- Covers a coffee pot's upper chamber, and must stay open by itself.
- Datum: the pot's axis and the rim's plane.
- Rim: ten-sided, 56 mm to its edges, wall 2 mm. Inside, at the hinge, a pad starts 3.5 mm below it.
- Hinge lug: 8.8 mm wide at the pin, with a 3 mm hole 65 mm out at rim height. It is rounded by 7.2 mm about the pin, and its top corner lies 70.8 mm out and 7.5 mm up.
- A 13 mm wide handle stands behind the lug.
- Opposite, a spout reaches 79 mm out.
- A knob with a 14 mm foot sits at the centre, held by a 3.9 mm screw from below.
- Steam and coffee splashes; food contact to EN 601 if aluminium.
- Dies have no side slides.
- 200,000 a year.

A low ten-sided pyramid about 2.2 mm thick continues the chamber's facets, with a beak over the spout. Pressure die casting forms it in one straight pull, and the hinge holes are drilled.

A skirt 2.5 mm deep, with 0.4 mm of play, centres the shut lid. It ends 1 mm above the pad and is open at the spout.

The ears stand 13.8 mm apart to clear the handle, and their hubs reach in to 9.2 mm to guide the lug. The lid's heel, 7.7 mm from the pin, clears the lug's rounding by 0.5 mm. It meets the lug's top corner at 93.5°, where the lid's weight is past the pin.

The alloy is A380, which casts well in thin walls. Its copper and zinc exceed EN 601, so food contact is missed until the melt is changed to food-grade AlSi12Fe.

CAD program (FreeCAD, mm):

```python
"""Lid."""

from math import cos, pi, radians, sin, tan

import FreeCAD as App
import Part
from FreeCAD import Vector

SIDES = 10
FLAT = cos(pi / SIDES)  # radius to a facet over radius to an edge
DRAFT = 1.5
RIM_R = 56
WALL = 2
HINGE_X = 65
LUG_W = 9.2
LUG_HOLE = 3
LID_PEAK, PEAK_R, RIDGE_R = 16.5, 7.4, 3
LID = [(RIM_R, 0), (RIM_R - 0.15, 2.8), (RIM_R - 1.2, 3.8), (PEAK_R, LID_PEAK)]  # (radius to the edges, height)
BEAK = [(-69, 5.7), (-52.5, 10.9), (-28, 2)]  # (x, half width)
BEAK_H, BEAK_SLOPE = 3, 10.5
EAR_R, HEEL, BRIDGE_X, BRIDGE_H = 5.3, 7.7, 43, 6.5
EAR_SPAN, EAR_GAP, EAR_HOLE = 21, 13.8, LUG_HOLE  # the ears pass outside the handle
HUB_D, HUB_GAP = 8, LUG_W  # their hubs reach in to the lug
LID_T, SCREW_HOLE = 2.2, 4.2
SKIRT_PLAY, SKIRT_H, SKIRT_GAP, SKIRT_ROOT = 0.4, 2.5, 20, 0.5  # a skirt inside the rim centres the shut lid, and is open at the spout
SKIRT_R = RIM_R - (WALL + SKIRT_PLAY) / FLAT
SKIRT = [(SKIRT_R - 0.6, -SKIRT_H), (SKIRT_R, 0)]  # tapered, so that it finds its way in
LID_INSIDE = [(SKIRT_R - 1.9, -SKIRT_H), (SKIRT_R - 2.3, 2.4), (PEAK_R, LID_PEAK - LID_T)]

X, Y, Z = Vector(1, 0, 0), Vector(0, 1, 0), Vector(0, 0, 1)


def flat_face(points):
    return Part.Face(Part.makePolygon(points + points[:1]))


def drafted(outline, height, draft):
    """A prism on a counterclockwise outline, narrowing upwards."""
    inset = height * tan(radians(draft))
    top = []
    for i, corner in enumerate(outline):
        u = (corner - outline[i - 1]).normalize()
        v = (outline[(i + 1) % len(outline)] - corner).normalize()
        top.append(corner + (v - u) * (inset / u.cross(v).z) + Z * height)
    faces = [flat_face(outline), flat_face(top)]
    for i in range(len(outline)):
        faces.append(flat_face([outline[i - 1], outline[i], top[i], top[i - 1]]))
    return Part.makeSolid(Part.makeShell(faces))


def faceted(rows):
    """A faceted body through rows of (radius to the edges, height)."""
    right = [Vector(radius * FLAT, -RIM_R, z) for radius, z in rows]
    left = [Vector(-radius * FLAT, -RIM_R, z) for radius, z in rows]
    slab = flat_face(right + left[::-1]).extrude(Y * (2 * RIM_R))

    # each slab gives two opposite facets
    body = slab.rotated(Vector(), Z, 180 / SIDES)
    for i in range(1, SIDES // 2):
        body = body.common(slab.rotated(Vector(), Z, (i + 0.5) * 360 / SIDES))
    return body


def lid_hollow():
    body = faceted(LID_INSIDE)
    bend = [e for e in body.Edges if abs(e.CenterOfMass.z - LID_INSIDE[1][1]) < 0.1]
    return body.makeFillet(1.5, bend)


def lid_fork(gap, side):
    """Two drafted ears, a gap apart, within a side view."""
    end = 2 * HINGE_X - BRIDGE_X
    heel = HINGE_X - HEEL
    height = BRIDGE_H + 1
    inset = height * tan(radians(DRAFT))

    block = drafted([
        Vector(BRIDGE_X, -EAR_SPAN / 2, 0),
        Vector(end, -EAR_SPAN / 2, 0),
        Vector(end, EAR_SPAN / 2, 0),
        Vector(BRIDGE_X, EAR_SPAN / 2, 0),
    ], height, DRAFT)

    # the gap widens upwards, with conical corners at the heel
    across = flat_face([
        Vector(heel, -gap / 2, 0),
        Vector(heel, gap / 2, 0),
        Vector(heel, gap / 2 + inset, height),
        Vector(heel, -gap / 2 - inset, height),
    ]).extrude(X * end)
    along = flat_face([
        Vector(heel, -gap / 2, 0),
        Vector(heel + end, -gap / 2, 0),
        Vector(heel + end, -gap / 2, height),
        Vector(heel - inset, -gap / 2, height),
    ]).extrude(Y * gap)
    corner = Part.makeCone(0, inset, height, Vector(), Z, 90)
    left = corner.rotated(Vector(), Z, 90).translated(Vector(heel, gap / 2, 0))
    right = corner.rotated(Vector(), Z, 180).translated(Vector(heel, -gap / 2, 0))

    half = block.cut([across, along, left, right]).removeSplitter()
    return half.fuse(half.mirror(Vector(), Z)).common(side).removeSplitter()


def lid_outside():
    above_beak = Part.makeBox(2 * RIM_R, RIM_R, LID_PEAK, Vector(-RIM_R, -RIM_R / 2, 0))
    above_beak = above_beak.rotated(Vector(), Y, -BEAK_SLOPE).translated(Vector(BEAK[0][0], 0, BEAK_H))
    beak_outline = [Vector(x, -y, 0) for x, y in BEAK] + [Vector(x, y, 0) for x, y in BEAK[::-1]]
    beak = drafted(beak_outline, LID_PEAK - BEAK_H, 3 * DRAFT).cut(above_beak)

    start = Vector(HINGE_X - EAR_R, -EAR_SPAN, 0)
    bottom = Vector(HINGE_X, -EAR_SPAN, -EAR_R)
    top = Vector(HINGE_X, -EAR_SPAN, EAR_R)
    ear_outline = Part.Wire([
        Part.Arc(start, bottom, top).toShape(),
        *Part.makePolygon([
            top,
            Vector(HINGE_X - HEEL - 0.5, -EAR_SPAN, BRIDGE_H),
            Vector(BRIDGE_X, -EAR_SPAN, BRIDGE_H),
            Vector(BRIDGE_X, -EAR_SPAN, 0),
            start,
        ]).Edges,
    ])
    ear = Part.Face(ear_outline).extrude(Y * (2 * EAR_SPAN))
    hub = Part.makeCylinder(HUB_D / 2, 2 * EAR_SPAN, Vector(HINGE_X, -EAR_SPAN, 0), Y)

    skirt_gap = flat_face([
        Vector(0, -SKIRT_GAP / 2, 0),
        Vector(0, SKIRT_GAP / 2, 0),
        Vector(0, SKIRT_GAP / 2 + 1, -SKIRT_H),
        Vector(0, -SKIRT_GAP / 2 - 1, -SKIRT_H),
    ]).extrude(X * -RIM_R)
    skirt = faceted(SKIRT).cut(skirt_gap)

    tiers = []
    for radius, z in LID:
        ridges = []
        for i in range(SIDES):
            angle = 2 * pi * i / SIDES
            r = radius - RIDGE_R / FLAT
            centre = Vector(r * cos(angle), r * sin(angle), z)
            ridges.append(Part.makeCircle(RIDGE_R, centre, Z, (i - 0.5) * 360 / SIDES, (i + 0.5) * 360 / SIDES))
        edges = []
        for ridge, following in zip(ridges, ridges[1:] + ridges[:1]):
            edges += [ridge, Part.makeLine(ridge.Vertexes[-1].Point, following.Vertexes[0].Point)]
        tiers.append(Part.Wire(edges))

    body = Part.makeLoft(tiers, True, True)
    for part in (beak, lid_fork(EAR_GAP, ear), lid_fork(HUB_GAP, hub), skirt):
        body = body.fuse(part).removeSplitter()

    # the roots of the skirt, inside the edges of the rim
    roots = [
        e for e in body.Edges
        if abs(e.CenterOfMass.z) < 0.1 and e.CenterOfMass.Length < RIM_R * FLAT - 1
    ]
    return body.makeFillet(SKIRT_ROOT, roots)


screw_hole = Part.makeCylinder(SCREW_HOLE / 2, LID_PEAK + 1)
ear_holes = Part.makeCylinder(EAR_HOLE / 2, 2 * EAR_SPAN, Vector(HINGE_X, -EAR_SPAN, 0), Y)

result = lid_outside().cut(lid_hollow()).cut(screw_hole).cut(ear_holes).removeSplitter()
Part.show(result)
```
